Inside a crawler's sealed frame, one piece must hold a gearmotor, a right-angle bevel pair and the cross shaft in line. From the bevels' common apex, with x along the motor and y along the cross shaft, the 22 mm motor's face is at x −24 (10 mm pilot, three M2 on a 15 mm circle), the pinion's 19 × 5 mm bearing lies at x −17 to −12, two 16 × 5 mm shaft bearings lie at y −15.5 to −10.5 and 11.2 to 16.2, and the 23 mm bevel wheel turns between them; the room is y ±16.24 and z ±12, shut by side plates, of which the +y one has blind 3 mm dowel holes at x −20.5, z ±7.5. The motor gives up to 1.2 N m, which loads the bevel mesh with about 265 N, and ten mounts are needed a year.

Both gear axes hang on this piece, so I make it one fork, milled from 6061-T6: a 12 mm web for the motor and two cheeks for the cross shaft. The cheeks' inner faces are 21 mm apart, which leaves room for the wheel.

The cross shaft's bearings share one 16.02 mm bore, cut from the +y side in one setting, so they line up. It stops 0.7 mm short of the far face and leaves a shoulder with a 13 mm hole. The pinion's seat is 19.02 mm. The bearing seats are 0.02 mm over size for retaining compound, so no bearing is squeezed on both rings.

The motor's M2 heads sink into the web behind the pinion bearing, with 0.7 mm between them. Their counterbores are 3.9 mm, as one much over 4 mm would cut the pinion bearing's seat. A plain 3.8 mm head would have just 0.05 mm round it, and a knurled one, which may measure 3.98 mm, wouldn't go in. So I have the heads turned down to 3.5 mm before assembly, which leaves 0.2 mm all round, as much as the 2.4 mm holes leave round the threads.

Two dowels locate the fork on the +y plate. The other plate shuts it in, so no mounting screw has to pierce the sealed room.

The part in CadQuery (millimetres):

```python
"""Motor mount. A fork that carries motor, bevel gears and cross shaft as one unit; the side plates shut it in, and no screw passes the frame's seals.
The origin is on the ground under the crawler's pivot, z up; the bevels' common apex is at (130, 0, 58)."""

import cadquery as cq

BOTH = (1, -1)
CLEAR = {2: 2.4, 2.5: 2.9, 3: 3.4, 4: 4.5, 6: 6.6}
LEAD_IN = 0.4
DOWEL = 3
TIGHT = 0.02
BOND = 0.02  # so much over size is a seat in which a bearing is set with retaining compound
WHEELBASE, AXLE_Z = 130, 20
TRACK_BEARING = (8, 16, 5, 10.6)
PLATE_Y = 21
PLATE_T = 4.76
HALF = PLATE_Y - PLATE_T
WINDOW_Z = (46, 70)
SPUR_M = 1
SPUR_TEETH = 17
MID_TEETH = 21
SPUR_CENTRES = SPUR_M * (SPUR_TEETH + MID_TEETH) / 2
CROSS_Z = AXLE_Z + 2 * SPUR_CENTRES
PINION_BEARING = (10, 19, 5, 12.9)
MOTOR_PILOT = 10
MOTOR_CIRCLE = 15
TRACK_MOTOR_X = 106
MOUNT_T = 12
MOUNT_WEB = 4.3
MOUNT_END = 140
CHEEK_Y = 10.5
MOUNT_DOWELS, MOUNT_DOWEL_IN = [(TRACK_MOTOR_X + 3.5, CROSS_Z + s * 7.5) for s in BOTH], 3.7

CROSS_SEAT = -CHEEK_Y - TRACK_BEARING[2]
MOUNT_HALF = HALF - 0.02

front, (_, seat, width, _) = TRACK_MOTOR_X + MOUNT_T, PINION_BEARING
motor_face = cq.Workplane("ZY", origin=(TRACK_MOTOR_X, 0, CROSS_Z))
front_face = cq.Workplane("YZ", origin=(front, 0, CROSS_Z))
side_face = cq.Workplane("ZX", origin=(WHEELBASE, MOUNT_HALF, CROSS_Z))

# the block, and the gap between the fork's cheeks
mount = (
    cq.Workplane("YZ", origin=(TRACK_MOTOR_X, 0, CROSS_Z))
    .rect(2 * MOUNT_HALF, WINDOW_Z[1] - WINDOW_Z[0] - 0.4)
    .extrude(MOUNT_END - TRACK_MOTOR_X)
    .edges("|X")
    .fillet(1)
)
gap = (
    cq.Workplane("YZ", origin=(front, 0, CROSS_Z))
    .rect(2 * CHEEK_Y, WINDOW_Z[1] - WINDOW_Z[0])
    .extrude(MOUNT_END - front)
)
mount = mount.cut(gap)

# pinion bearing, motor screws and motor pilot
bore = seat + BOND
mount = (
    mount.copyWorkplane(front_face)
    .pushPoints([(0, 0)])
    .cskHole(bore, bore + 2 * LEAD_IN, 90, depth=width)
    .pushPoints([(0, 0)])
    .hole(14, width + 0.5)  # clears the bearing's inner ring
    .polarArray(MOTOR_CIRCLE / 2, 30, 360, 3)
    .cboreHole(CLEAR[2], 3.9, MOUNT_T - MOUNT_WEB)  # for M2 cap screws whose heads are turned down to 3.5
    .copyWorkplane(motor_face)
    .pushPoints([(0, 0)])
    .cskHole(MOTOR_PILOT, MOTOR_PILOT + 0.6, 90)
)

# cross shaft's bearings
bore = TRACK_BEARING[1] + BOND
mount = (
    mount.copyWorkplane(side_face)
    .pushPoints([(0, 0)])
    .cskHole(bore, bore + 2 * LEAD_IN, 90, depth=MOUNT_HALF - CROSS_SEAT)
    .pushPoints([(0, 0)])
    .hole(13)
)

# reamed dowel holes, with the drill's point
r = (DOWEL - TIGHT) / 2
drill = DOWEL - 0.2
reamed_to = MOUNT_HALF - MOUNT_DOWEL_IN
dowel_hole = (
    cq.Workplane("XY")
    .polyline([
        (0, MOUNT_HALF),
        (r + 0.3, MOUNT_HALF),
        (r, MOUNT_HALF - 0.3),
        (r, reamed_to),
        (drill / 2, reamed_to),
        (drill / 2, reamed_to - 0.5),
        (0, reamed_to - 0.5 - 0.3 * drill),
    ])
    .close()
    .revolve(360, (0, 0), (0, 1))
)
for x, z in MOUNT_DOWELS:
    mount = mount.cut(dowel_hole.translate((x, 0, z)))

result = mount
```
